This is the fixed half of a headgate's handle lock. It is bolted to a post, carries the handle's axle and gives the handle's pawl something to hold on.

Datum: the axle, a 24 mm pin. Angles are from horizontal, away from the post.
- Two M16 bolts, 95 mm toward the post, 110 mm above and below.
- Pawl: 12 mm thick, with a radial holding face that reaches in to radius 124 mm. There it is 0.5° wide, widening to 6° at radius 138 mm. Gate open, that face stands at 65°.
- The handle turns 90° downward and must hold at every 5°. It may go 5° back past open and must stop there, even with the pawl lifted 10 mm.
- 13 mm is free between post and handle.

The pawl pushes with up to 18 kN. Dung, rain, no regular greasing. 300 a year.

The pawl scrapes over the rim at every closing, so the plate is 12 mm wear steel of 450 HB, laser cut and zinc coated. It leaves 1 mm beside the handle.

Nineteen teeth stand at 5° steps, 6 mm high, between radii of 124 and 130 mm. Their holding faces are radial like the pawl's, with 0.25° of play so that the nose drops in. A tooth is 8.2 mm thick at its root: 18,000 / (8.2 × 12) = 183 MPa in shear.

A twentieth tooth, 5° past open, rises 20 mm above the rim. A pawl lifted by 10 mm still runs into it, so it ends the travel.

Wide webs run from a hub of 42 mm radius to pads of 22 mm radius at the bolts, with 15 mm radii in the inner corners. The axle's hole is drilled to 24.6 mm; the 17 mm bolt holes are laser cut.

The model, in FreeCAD:

```python
"""Sector. Nineteen teeth hold the handle over its stroke; a tall one ends its travel 5 degrees past open."""

import math
import FreeCAD as App
import Part
from FreeCAD import Vector

HANDLE_Y, HANDLE_Z, STROKE = 595, 1000, 90
LEAF_T = 12
SECTOR_HUB_R, SECTOR_PAD_R, SECTOR_FILLET, SECTOR_FAN = 42, 22, 15, (-50, 78)
SECTOR_BOLT_Y = 500
SECTOR_BOLT_PITCH = 220
POST_BUSH_BORE = 17
RIM_R, TOOTH_H, STOP_TOOTH_H = 130, 6, 20
TOOTH_PITCH, TOOTH_LAND, ROOT_LAND, TOOTH_PLAY = 5, 0.8, 1.2, 0.25  # degrees
NOSE_ANGLE = 65
PIN_HOLE = 24.6
SECTOR_BOLT_ZS = [HANDLE_Z + end * SECTOR_BOLT_PITCH / 2 for end in (1, -1)]


def polar(radius, angle):
    return radius * math.cos(math.radians(angle)), radius * math.sin(math.radians(angle))


def web(radius_a, b, radius_b):
    """Two discs, the first at the origin, and the web between their tangents."""
    length = math.hypot(*b)
    heading = math.degrees(math.atan2(b[1], b[0]))
    spread = math.degrees(math.acos((radius_a - radius_b) / length))
    xa, ya = polar(radius_a, spread)
    xb, yb = polar(radius_b, spread)
    a_top, a_bottom = Vector(xa, ya, 0), Vector(xa, -ya, 0)
    b_top, b_bottom = Vector(length + xb, yb, 0), Vector(length + xb, -yb, 0)
    outline = [
        Part.LineSegment(a_top, b_top),
        Part.Arc(b_top, Vector(length + radius_b, 0, 0), b_bottom),
        Part.LineSegment(b_bottom, a_bottom),
        Part.Arc(a_bottom, Vector(-radius_a, 0, 0), a_top),
    ]
    profile = Part.Face(Part.Wire([curve.toShape() for curve in outline]))
    return profile.extrude(Vector(0, 0, LEAF_T)).rotated(Vector(0, 0, 0), Vector(0, 0, 1), heading)


SECTOR_BOLTS = [(SECTOR_BOLT_Y - HANDLE_Y, z - HANDLE_Z) for z in SECTOR_BOLT_ZS]
ROOT_R = RIM_R - TOOTH_H

rim = [(ROOT_R, SECTOR_FAN[0])]
for turn in range(-STROKE, TOOTH_PITCH, TOOTH_PITCH):
    face = NOSE_ANGLE + TOOTH_PLAY + turn
    rim += [(ROOT_R, face - ROOT_LAND), (ROOT_R, face), (RIM_R, face), (RIM_R, face + TOOTH_LAND)]
face += TOOTH_PITCH
rim += [(ROOT_R, face - ROOT_LAND), (ROOT_R, face), (RIM_R + STOP_TOOTH_H, face), (RIM_R + STOP_TOOTH_H, SECTOR_FAN[1])]

points = [Vector(0, 0, 0), *[Vector(*polar(*corner), 0) for corner in rim], Vector(0, 0, 0)]
sector = Part.Face(Part.makePolygon(points)).extrude(Vector(0, 0, LEAF_T))
for at in SECTOR_BOLTS:
    sector = sector.fuse(web(SECTOR_HUB_R, at, SECTOR_PAD_R)).removeSplitter()

# the three corners round the hub, and the fan's toothless end
uprights = [e for e in sector.Edges if e.BoundBox.ZLength > LEAF_T / 2]
rim_point = Vector(*polar(*rim[0]), LEAF_T / 2)
rim_corner = min(uprights, key=lambda e: e.CenterOfMass.distanceToPoint(rim_point))
corners = sorted(uprights, key=lambda e: e.CenterOfMass.Length)[:3] + [rim_corner]
sector = sector.makeFillet(SECTOR_FILLET, corners)

sector = sector.cut(Part.makeCylinder(PIN_HOLE / 2, LEAF_T))
for at in SECTOR_BOLTS:
    sector = sector.cut(Part.makeCylinder(POST_BUSH_BORE / 2, LEAF_T, Vector(*at, 0)))

result = sector
Part.show(result)
```
